A surgical cart stands on two flat steel legs. This part closes the sides of the left one and hides what hangs beneath it. Distances run back along the leg from the centre of its half-round tip; heights are from the floor.

- Leg plate: 136 wide, tip radius 68, from height 190 to 210. The part is fixed to its edge.
- The inner side is covered back to 335, where a front apron begins, and the outer side to 706, at the rear apron.
- A moulding covers the top edge, which is at height 255. It stands on pillars of its own, 0.3 clear of the edge.
- Castors swivel 20 ahead of the datum and 615 behind it: 150 mm wheels, 70 wide, 35 trail. They must turn freely.
- A floor lock hangs at 420. Its pedal passes outward with its top at height 98.
- Floors are washed, and shoes and hands touch the edges.
- 25 a year.

One strip can run up the inner side, round the tip and down the outer side, so the leg shows no joint at its most visible end. I cut it from 2 mm DC01 by laser while flat, brush its edges and roll it round the tip to 68 mm inside. It then lies on the leg's edge, is welded there and is coated with the frame.

The lower edge follows what is underneath. Over the front castor it stays at 188 mm. Between 160 and 460 mm back it drops to 125 mm to hide the upper part of the floor lock, which still leaves 27 mm above the pedal. From 500 to 600 mm it is at 160 mm, so the rear wheel, 150 mm high, swings out below it with 10 mm to spare. The corners between these levels have 30 mm radii.

Cut edges are broken by 0.3 mm, since hands and shoes meet them.

CAD program (build123d, mm):

```python
"""Left leg skirt."""

import math
from collections import defaultdict
from build123d import *

EDGE_BREAK = 0.3  # on the cut edges of sheet and plate that a hand can meet
DECK_Z = 190
BASE_REAR, BASE_FRONT = -680, -288
LEG_TIP, LEG_ANGLE, LEG_HALF = (20, 445), 15, 68
SKIRT_T, SKIRT_TOP, SKIRT_LOW = 2, 255, 125
SKIRT_EDGE = [(0, DECK_Z - 2), (-85, DECK_Z - 2), (-160, SKIRT_LOW), (-460, SKIRT_LOW), (-500, 160), (-600, 160), (-720, DECK_Z - 2)]
Z = Vector(0, 0, 1)


def sin(a):
    return math.sin(math.radians(a))


def cos(a):
    return math.cos(math.radians(a))


def tan(a):
    return math.tan(math.radians(a))


def outline(points):
    """A face through the corners (x, y) or (x, y, radius)."""
    corners, ends = [Vector(p[0], p[1]) for p in points], []
    for k, p in enumerate(points):
        here, radius = corners[k], p[2] if len(p) > 2 else 0
        back, ahead = (corners[k - 1] - here).normalized(), (corners[(k + 1) % len(points)] - here).normalized()
        half = back.get_angle(ahead) / 2
        if radius:
            reach = radius / tan(half)
            ends.append((here + back * reach, here + (back + ahead).normalized() * (radius / sin(half) - radius), here + ahead * reach))
        else:
            ends.append((here,))
    edges = []
    for this, following in zip(ends, ends[1:] + ends[:1]):
        if len(this) == 3:
            edges.append(Edge.make_three_point_arc(*this))
        if (this[-1] - following[0]).length > 1e-6:
            edges.append(Edge.make_line(this[-1], following[0]))
    face = Face(Wire(edges))
    return face if face.normal_at().Z > 0 else -face


def bent(path, thick):
    """The section of a strip whose outer face runs through the corners; its thickness lies to the left."""
    corners = [Vector(p[0], p[1]) for p in path]
    normals = [Z.cross(b - a).normalized() for a, b in zip(corners, corners[1:])]
    inner = []
    for k, p in enumerate(path):
        a, b = normals[max(k - 1, 0)], normals[min(k, len(normals) - 1)]
        moved = corners[k] + (a + b) * (thick / (1 + a.dot(b)))
        inner.append((moved.X, moved.Y, p[2] - math.copysign(thick, a.cross(b).Z) if len(p) > 2 else 0))
    return outline(list(path) + inner[::-1])


def break_edges(part, thick, by=chamfer):
    """Takes the sharpness off a blank's cut edges, on both of its faces."""
    normals = defaultdict(list)
    for face in part.faces():
        for edge in face.edges():
            normals[edge].append(face.normal_at(edge @ 0.5))
    by([edge for edge, sides in normals.items() if sides[0].dot(sides[-1]) < 0.5 and abs(edge.length - thick) > 0.01], EDGE_BREAK)


def leg_u(x, v):
    """How far along a leg its edge v reaches x."""
    return (x - LEG_TIP[0] + v * sin(LEG_ANGLE)) / cos(LEG_ANGLE)


side = 1

out, heel, root = LEG_HALF + SKIRT_T, leg_u(BASE_REAR, LEG_HALF + SKIRT_T), leg_u(BASE_FRONT + SKIRT_T, -LEG_HALF)
with BuildPart() as part:
    extrude(Pos(0, 0, SKIRT_LOW) * bent([(root, -out), (out, -out, out), (out, out, out), (heel, out)], SKIRT_T), SKIRT_TOP - SKIRT_LOW)
    profile = [(2 * out, SKIRT_TOP), (2 * out, SKIRT_EDGE[1][1]), *[(u, z, 30) for u, z in SKIRT_EDGE[1:-1]], SKIRT_EDGE[-1], (SKIRT_EDGE[-1][0], SKIRT_TOP)]
    extrude(Plane.XZ * outline(profile), 2 * out, both=True, mode=Mode.INTERSECT)
    break_edges(part, SKIRT_T)
    if side < 0:
        mirror(about=Plane.XZ, mode=Mode.REPLACE)

result = part.part
```
